- Floor of a humanoid robot's head. It joins neck, camera, voice unit and the head's skin.
- Datum: middle of the neck bracket's top face, y backward, z up.
- Neck bracket below: 46 mm across, a 13 mm hole in the middle for two cables, and four holes for M3 screws, put in from below, on a 36 circle at 45°.
- Camera above: 90 wide, 25 deep, front at y −68, M3 threads in its underside at x ±22.5, y −56.
- Voice unit above: 42 mm across, centred at y 30, M3 threads at x ±14.
- The skin's two pillars end at y 56, at x ±24, z 3. Their M3 screws come from behind.
- The neck can jerk the head with 11 N m when it tilts, and 18 when it turns.
- 50 a year.

Everything in the head hangs on this plate, and all its neighbours have flat faces. So it is a plain rectangle, 62 mm wide, from the camera's front at y −68 to the skin's pillars at y 56.

The thickness comes from the rear edge, where M3 threads run in at half height. At 6 mm they keep 1.5 mm above and below. Bending hardly matters. If the full 11 N m of tilt went through the section at the voice unit's screws, it would give 33 MPa.

The four bracket screws come from below, so their holes are threaded through the plate. Camera and voice unit have their own threads and get clearance holes. A 13 mm hole continues the bracket's for the cables.

I mill it from 6061, edge threads included, and tumble it. Its front edge stands right behind the face's smoke-tinted visor and would show through it if left bare, so the plate is then anodised black.

The part in build123d (millimetres):

```python
"""Head plate. Heights count from the floor under the robot: the brief's datum lies at z = HEAD_PLATE_Z, 1566."""

import math
from dataclasses import dataclass
from build123d import *

X, Y, Z = Vector(1, 0, 0), Vector(0, 1, 0), Vector(0, 0, 1)


def polar(radius, angle):
    return radius * math.cos(math.radians(angle)), radius * math.sin(math.radians(angle))


NECK_Z = 1525
METRIC = {2: (0.4, 2.4, 3.8, 1.3, 4.3), 2.5: (0.45, 2.9, 4.5, 1.6, 5.2), 3: (0.5, 3.4, 5.5, 2, 6.5), 4: (0.7, 4.5, 7, 2.8, 7.6),
          5: (0.8, 5.5, 8.5, 3.5, 9.2), 6: (1, 6.6, 10, 4, 11), 8: (1.25, 9, 13, 5, 14), 10: (1.5, 11, 16, 6, 17)}
LENGTHS = (4, 5, 6, 8, 10, 12, 14, 16, 18, 20, 22, 25, 30, 35, 40, 45, 50, 55)
TAPPING_L = 13
TAPPING_PILOT = 2.3
BRACKET_DROP = 41
HAND_PCD = 36
HEAD_PLATE_Z = NECK_Z + BRACKET_DROP
HEAD_PLATE_T = 6
HEAD_PLATE_Y = (-68, 56)
POST_D = 9.5
NECK_FRAME = Pos(0, 0, NECK_Z) * Rot(0, 180, 0)
ADD = Mode.ADD
CUT = Mode.SUBTRACT
FAR = 400  # past any piece


def across(axis, at):
    """The sketch plane square to an axis: (y, z) on x, (x, z) on y, (x, y) on z."""
    return {"x": Plane.YZ.offset(at), "y": Plane.XZ.offset(-at), "z": Plane.XY.offset(at)}[axis]


def bolt_circle(pcd, count, z, start=0):
    return [Vector(*polar(pcd / 2, start + 360 * k / count), z) for k in range(count)]


def pair(*points):
    return [Vector(s * x, y, z) for x, y, z in points for s in (1, -1)]


def image(v):
    return Vector(-v.X, v.Y, v.Z)


def spot(at, point):
    return (at * Pos(Vector(point))).position


def heading(at, way):
    return spot(at, way) - at.position


def chain(bends):
    """A closed wire through bends (start, middle, end), joined by straight lines."""
    edges = []
    for (a, mid, b), following in zip(bends, bends[1:] + bends[:1]):
        if (b - a).length > 1e-6:
            edges.append(Edge.make_three_point_arc(a, mid, b))
        if (following[0] - b).length > 1e-6:
            edges.append(Edge.make_line(b, following[0]))
    return Wire(edges)


def outline(corners):
    """A closed outline through corners (u, v) or (u, v, radius)."""
    bends, points = [], [Vector(*c[:2]) for c in corners]
    for k, (c, p) in enumerate(zip(corners, points)):
        a, b = (points[k - 1] - p).normalized(), (points[(k + 1) % len(points)] - p).normalized()
        if len(c) < 3:
            bends.append((p, p, p))
            continue
        half = math.radians(a.get_angle(b)) / 2
        bends.append((p + a * (c[2] / math.tan(half)), p + (a + b).normalized() * (c[2] / math.sin(half) - c[2]), p + b * (c[2] / math.tan(half))))
    return chain(bends)


def oblong(u0, u1, v0, v1, radius=0):
    return outline([(u, v, radius) if radius else (u, v) for u, v in ((u0, v0), (u1, v0), (u1, v1), (u0, v1))])


def slab(axis, low, high, wire, mode=ADD):
    """Extrudes an outline along an axis."""
    extrude(across(axis, low) * Face(wire), high - low, dir={"x": X, "y": Y, "z": Z}[axis], mode=mode)


def bosses(points, way, d, length, mode=ADD):
    with Locations(*[Plane(Vector(p), z_dir=way).location for p in points]):
        Cylinder(d / 2, length, align=(Align.CENTER, Align.CENTER, Align.MIN), mode=mode)


def holes(points, way, d, depth):
    bosses(points, way, d, depth, CUT)


def blind_threads(points, way, m, depth):
    holes(points, way, m, depth)
    holes(points, way, m - METRIC[m][0], depth + 2 * METRIC[m][0])


@dataclass
class Screws:
    """A set of like screws: where their heads bear, the way they point, what they pass, and how far they may bite."""
    m: float
    seats: list
    way: Vector
    grip: float
    bite: float
    sink: float = 0
    kind: str = "ISO4762"

    length = property(lambda s: TAPPING_L if s.kind == "TAPPING" else max(n for n in LENGTHS if n <= s.grip + s.bite + 1e-6))
    mouths = property(lambda s: [Vector(p) + s.way * s.grip for p in s.seats])
    name = property(lambda s: {"ISO4762": f"Screw M{s.m}x{s.length}", "DIN7984": f"Low screw M{s.m}x{s.length}", "TAPPING": "Shell screw"}[s.kind])

    def at(self, place):
        return Screws(self.m, [spot(place, p) for p in self.seats], heading(place, self.way), self.grip, self.bite, self.sink, self.kind)

    def mirrored(self):
        return Screws(self.m, [image(p) for p in self.seats], image(self.way), self.grip, self.bite, self.sink, self.kind)

    def clear(self):
        """Clearance holes and counterbores."""
        holes(self.seats, self.way, METRIC[self.m][1], self.grip)
        if self.sink:
            holes(self.seats, -self.way, METRIC[self.m][4], self.sink)

    def tap(self, through=0):
        if self.kind == "TAPPING":
            holes(self.mouths, self.way, TAPPING_PILOT, self.length - self.grip + 1)
        elif through:
            holes(self.mouths, self.way, self.m, through)
        else:
            blind_threads(self.mouths, self.way, self.m, self.length - self.grip + 2 * METRIC[self.m][0])

    def posts(self, behind=FAR, ahead=0):
        """Pillars in a shell, which run from the joint face to its wall."""
        return [Solid.make_cylinder(POST_D / 2, behind + ahead, Plane(p - self.way * behind, z_dir=self.way)) for p in self.mouths]


HAND_SCREWS = Screws(3, bolt_circle(HAND_PCD, 4, 3 - BRACKET_DROP, 45), -Z, 3, 5, 3)
CAMERA_SCREWS = Screws(3, pair((22.5, -56, HEAD_PLATE_Z)), Z, HEAD_PLATE_T, 4)
SPEAKER_SCREWS = Screws(3, pair((14, 30, HEAD_PLATE_Z)), Z, HEAD_PLATE_T, 4)


def shell_screws(mouths, way, kind="ISO4762", grip=3):
    """M3 or thread-forming screws, sunk in pillars of a shell."""
    return Screws(3, [Vector(p) - way * grip for p in mouths], way, grip, 5, FAR / 2, kind)


HEAD_SCREWS = shell_screws(pair((24, HEAD_PLATE_Y[1], HEAD_PLATE_Z + HEAD_PLATE_T / 2)), -Y)

with BuildPart() as plate:
    slab("z", HEAD_PLATE_Z, HEAD_PLATE_Z + HEAD_PLATE_T, oblong(-31, 31, *HEAD_PLATE_Y, 3))
    holes([(0, 0, HEAD_PLATE_Z)], Z, 13, HEAD_PLATE_T)
    HAND_SCREWS.at(NECK_FRAME).tap(HEAD_PLATE_T)
    CAMERA_SCREWS.clear()
    SPEAKER_SCREWS.clear()
    HEAD_SCREWS.tap()

result = plate.part
```
